A glass pane, 4 mm thick and weighing 2 kg, is held behind the steel frame of a small sliding door. One of these parts runs up each side of it.

- The stile is 30 mm wide. Its rear face has 2.8 mm pilot holes on its centre line, 150 mm above and below the middle of the glazing, for 3.5 mm pan-head tapping screws with heads 6.6 mm across.
- Foam tape on that face must be squeezed to 2 mm under the pane. The pane's edge is 9 mm from the centre line, towards the opening.
- The visible opening is 332 mm high. The beads above and below it reach 22 mm beyond it, and their ends must be covered.
- A handle screw sits inside some stiles, 87 mm below the middle. A 3 mm key must reach it, but the screw must not fall out.
- Another door passes 13.5 mm behind the stile, with bolt heads 2.2 mm proud.
- Indoors; 1,800 a year.

The part must clamp glass without touching it with metal, so it is PVC, sawn from an extruded Z-section with even 2 mm walls. The foot lies on the stile. The lip stands 6 above the stile's face, the 2 of tape plus 4 of glass, and laps the pane by 6.

The web stands 3 clear of the pane's edge. Overall the bead is 8 deep, which leaves 5.5 to the passing door and 3.3 to its bolt heads.

It is 376 long: 332 plus 22 at each end. Two 3.8 holes take the screws, and their heads clear the web.

A 5 mm hole passes the key but holds back the handle screw's head. I drill one 87 mm either side of the middle, so either end can go up and the same bead fits both stiles.

The model, in CadQuery:

```python
"""Base bead."""

import cadquery as cq

BASE_OPENING = 648  # height between the rails
FIT = 0.2
BEAD_SCREW = (3.5, 9.5)
CLEAR = {3: 3.4, 3.5: 4, 4: 4.5, 5: 5.5}
TUBE_W = 30
GAP_UNDER, GAP_OVER = 3, 9  # free height under and over the door in that opening
MID_RAIL_Z = 259
GLASS_T = 4
TAPE_T = 2
BEAD_WALL, BEAD_FOOT, BEAD_SCREW_PITCH = 2, 6, 300
BEAD_D = TAPE_T + GLASS_T + BEAD_WALL
BEAD_SHIFT = 1  # a cross bead lies so far outside its rail's middle
GLASS_REBATE = TUBE_W / 2 + BEAD_SHIFT - BEAD_FOOT  # from the edge of the light to a cross bead
SHORT_ROD_Z = 353
BEAD_KEY_HOLE = 5

door_h = BASE_OPENING - GAP_UNDER - GAP_OVER
glazed_h = door_h - MID_RAIL_Z - 1.5 * TUBE_W
glazed_z = MID_RAIL_Z + (TUBE_W + glazed_h) / 2


def bead_screws():
    """Places of the screws in an upright bead, from the middle of the glazing."""
    count = 2
    return [(k - (count - 1) / 2) * BEAD_SCREW_PITCH for k in range(count)]


def bead_section():
    """Z-section: x = 0 on the line of screws, the lip toward +x."""
    web, lip = BEAD_FOOT - BEAD_WALL, BEAD_D - BEAD_WALL
    return [(-BEAD_FOOT, 0), (BEAD_FOOT, 0), (BEAD_FOOT, lip), (TUBE_W / 2, lip), (TUBE_W / 2, BEAD_D), (web, BEAD_D),
            (web, BEAD_WALL), (-BEAD_FOOT, BEAD_WALL)]


length, screws = glazed_h + 2 * (GLASS_REBATE + 2 * BEAD_FOOT), bead_screws()
bead = (
    cq.Workplane("XY")
    .polyline(bead_section())
    .close()
    .extrude(length / 2, both=True)
    .copyWorkplane(cq.Workplane("XZ"))
    .pushPoints([(0, z) for z in screws])
    .hole(CLEAR[BEAD_SCREW[0]] - FIT, BEAD_D)
    # either end may be uppermost
    .copyWorkplane(cq.Workplane("XZ"))
    .pushPoints([(0, end * (SHORT_ROD_Z - glazed_z)) for end in (-1, 1)])
    .hole(BEAD_KEY_HOLE, BEAD_D)
)

result = bead
```
